- Passes the carry from one number drum to the next in an hour counter, and locks the higher drum between carries.
- Datum: left edge of the lower drum's number band, right positive. Both bands are 14.8 mm across, and the pinion's axis is 9.8 mm from theirs.
- Higher drum, on the left: band ends at -1.6, then a full 20-tooth gear to -0.9 (module 0.7, 20 degrees, shift -0.4).
- Lower drum: two such teeth from -0.7 to 0, and a notch between them that runs 0.7 into the band.
- One digit of the higher drum is a quarter turn of the pinion. The counter only runs one way: seen from the right, the drums turn anticlockwise and the pinions clockwise.
- Six pinions sit on one 2 mm shaft at 4.1 mm pitch, free to turn.
- The drums are acetal. No oil, steady vibration, -20 to +85 °C.
- 18,000 a year, six in each counter.

A quarter turn for each carry, with a lock in between, leads to eight teeth, long and short in turn. All eight are 1.4 mm wide and lie between the two bands with 0.1 mm to spare on each side. Every other tooth runs on for 0.6 mm, the last 0.5 mm of it over the lower drum's rim. Two of these long teeth straddle the rim and can't turn until the notch arrives.

Half way through a carry no short tooth lies beside the lower band, so vibration can slide the pinion along its shaft. The next short tooth would then meet the rim square and jam. A 30 degree bevel on the end of each short tooth leads it back. It works in one sense of rotation, which is all the counter needs.

The 3.8 mm hub is 3.9 mm long, so neighbours on the shaft keep 0.2 mm of play. The piece is moulded in nylon, to run dry on acetal.

The model, in CadQuery:

```python
"""Carry pinion. Eight teeth, of which every other one runs on over the rim of the lower drum.

The z axis is the shaft's and points right; z = 0, the right end of the short teeth, lies at -0.1 from the brief's datum.
"""

from math import acos, cos, pi, radians, sin, tan
import cadquery as cq

SLIP = 0.1
DRUM_PITCH = 4.1
BAND_W = 2.5
LOCK_W = 0.6
END_PLAY = 0.1
HUB_GAP = 0.2
AXLE_D = 2
PINION_D = 7.4
PINION_HUB = 3.8
AXLE_BORE = AXLE_D + SLIP
DRUM_M = 0.7
PINION_TEETH = 8
BEVEL, BEVEL_WAY = 30, -60  # the end of a carry pinion's short tooth slopes toward the rim that it meets
PRESSURE_ANGLE = 20
DRUM_SHIFT = 0.4
BACKLASH = 0.12


def root_radius(teeth, module, shift):
    return module * (teeth / 2 - 1.25 + shift)


def tooth_gap(teeth, module, shift, tip_d):
    """The room between two involute teeth, on the x axis."""
    alpha = radians(PRESSURE_ANGLE)
    base, root = module * teeth / 2 * cos(alpha), root_radius(teeth, module, shift)
    width = module * (pi / 2 - 2 * shift * tan(alpha)) + BACKLASH / 2

    def flank(radius):
        roll = acos(min(1, base / radius))
        angle = width / (module * teeth) - tan(alpha) + alpha + tan(roll) - roll
        return radius * cos(angle), radius * sin(angle)

    start, end = max(base, root + 0.05), tip_d / 2 + 0.05
    radii = [start + (end - start) * k / 4 for k in range(5)]
    points = [flank(radius) for radius in radii]
    mirrored = [(x, -y) for x, y in points]
    foot = (points[0][0] * root / start, points[0][1] * root / start)
    return (
        cq.Workplane("XY")
        .moveTo(foot[0], -foot[1])
        .threePointArc((root, 0), foot)
        .lineTo(*points[0])
        .spline(points[1:], includeCurrent=True)
        .lineTo(end + 0.5, 0)
        .lineTo(*mirrored[-1])
        .spline(mirrored[-2::-1], includeCurrent=True)
        .close()
    )


def gear(teeth, module, shift, height, tip_d=None, turned=0):
    tip_d = tip_d or module * (teeth + 2 + 2 * shift)
    gap = tooth_gap(teeth, module, shift, tip_d).extrude(height)
    wheel = cq.Workplane("XY").circle(tip_d / 2).extrude(height)
    for k in range(teeth):
        wheel = wheel.cut(gap.rotate((0, 0, 0), (0, 0, 1), turned + 360 / teeth * k))
    return wheel


def pinion_teeth(height):
    return gear(PINION_TEETH, DRUM_M, DRUM_SHIFT, height, PINION_D, turned=180 / PINION_TEETH)


width = DRUM_PITCH - BAND_W - 2 * END_PLAY
pinion = pinion_teeth(-width)

# the pinion floats in mid carry, and these bevels lead it back beside the rim
bevel = (
    cq.Workplane("XY")
    .box(2, 2, 1, centered=(True, True, False))
    .rotate((0, 0, 0), (0, 1, 0), BEVEL)
    .rotate((0, 0, 0), (0, 0, 1), BEVEL_WAY)
    .translate((DRUM_M * PINION_TEETH / 2, 0, 0))
)
for k in range(PINION_TEETH // 2):
    pinion = pinion.cut(bevel.rotate((0, 0, 0), (0, 0, 1), 720 / PINION_TEETH * k))

bar = cq.Workplane("XY").rect(PINION_D + 1, 1.5).extrude(LOCK_W)
cross = bar.rotate((0, 0, 0), (0, 0, 1), 45).union(bar.rotate((0, 0, 0), (0, 0, 1), -45))
long_teeth = pinion_teeth(LOCK_W).intersect(cross)

hub = cq.Workplane("XY", origin=(0, 0, LOCK_W)).circle(PINION_HUB / 2).extrude(-(DRUM_PITCH - HUB_GAP))

result = (
    pinion.union(long_teeth)
    .union(hub)
    .faces(">Z")
    .workplane(origin=(0, 0, 0))
    .hole(AXLE_BORE)
)
```
